A hand tiller is lifted by a tension spring, whose rear hook hangs on an M8 screw. This part carries that screw on the cart's steering head, a welded steel plate that turns about a kingpin. From the kingpin's axis and the plate's top, the screw's axis lies 13 mm ahead and 23 mm up, and points sideways; the hook pulls forward, 55.5 mm to the side. With the tiller down the pull reaches about 500 N. A fixed boss, 60 mm across, surrounds the kingpin from 5 mm above the plate, and the deck lies 73 mm above the plate. The cart works indoors; 400 are made a year.

The lug is a flat piece of 8 mm S235, laser-cut, tapped M8 and welded upright on the plate. Eight millimetres give the screw one diameter of thread.

It stands from 32.5 to 40.5 mm to the side, which clears the fixed boss by 2.5 mm as the head turns and leaves the hook 15 mm from its outer face. The foot is 44 mm long and the top 26 mm, with 10 mm corners. The pull bends the foot with 500 × 23 = 11,500 Nmm on 8 × 44² / 6 = 2,581 mm³, or 4.5 MPa. It also twists the lug, since the hook is 19 mm from its middle: 9,500 Nmm makes about 15 MPa of shear just below the thread. Strength is ample, so thread and weld set the size. The top ends 13 mm above the screw, far below the deck. It is coated with the head.

The part in OpenSCAD (millimetres):

```openscad
// Spring lug. x counts from its inner face, y from the cart's rear axle (ahead is minus) and z from the floor; the kingpin's axis is at y = -622, and the plate's top at z = 165.

$fn = 96;

HEAD_TOP = 145;
HEAD_PLATE_T = 20;
HEAD_PLATE_TOP = HEAD_TOP + HEAD_PLATE_T;
RETURN_HEAD = [-635, 188];
SPRING_LUG_T = 8;

FOOT_HALF = 22;
TOP_HALF = 13;
TOP_RISE = 13;
CORNER_R = 10;
HOLE_D = 8;

y = RETURN_HEAD[0];
z = RETURN_HEAD[1];

module side() {
    // the flanks' lean from upright sets how far in the corner arcs' centres sit
    lean = atan((FOOT_HALF - TOP_HALF) / (z + TOP_RISE - HEAD_PLATE_TOP));
    arc_y = TOP_HALF - CORNER_R * tan(45 - lean / 2);

    difference() {
        hull() {
            polygon([[y - FOOT_HALF, HEAD_PLATE_TOP], [y + FOOT_HALF, HEAD_PLATE_TOP], RETURN_HEAD]);
            for (s = [-1, 1])
                translate([y + s * arc_y, z + TOP_RISE - CORNER_R])
                    circle(r = CORNER_R);
        }
        translate(RETURN_HEAD)
            circle(d = HOLE_D);
    }
}

module lug() {
    rotate([90, 0, 90])
        linear_extrude(height = SPRING_LUG_T)
            side();
}

lug();
```
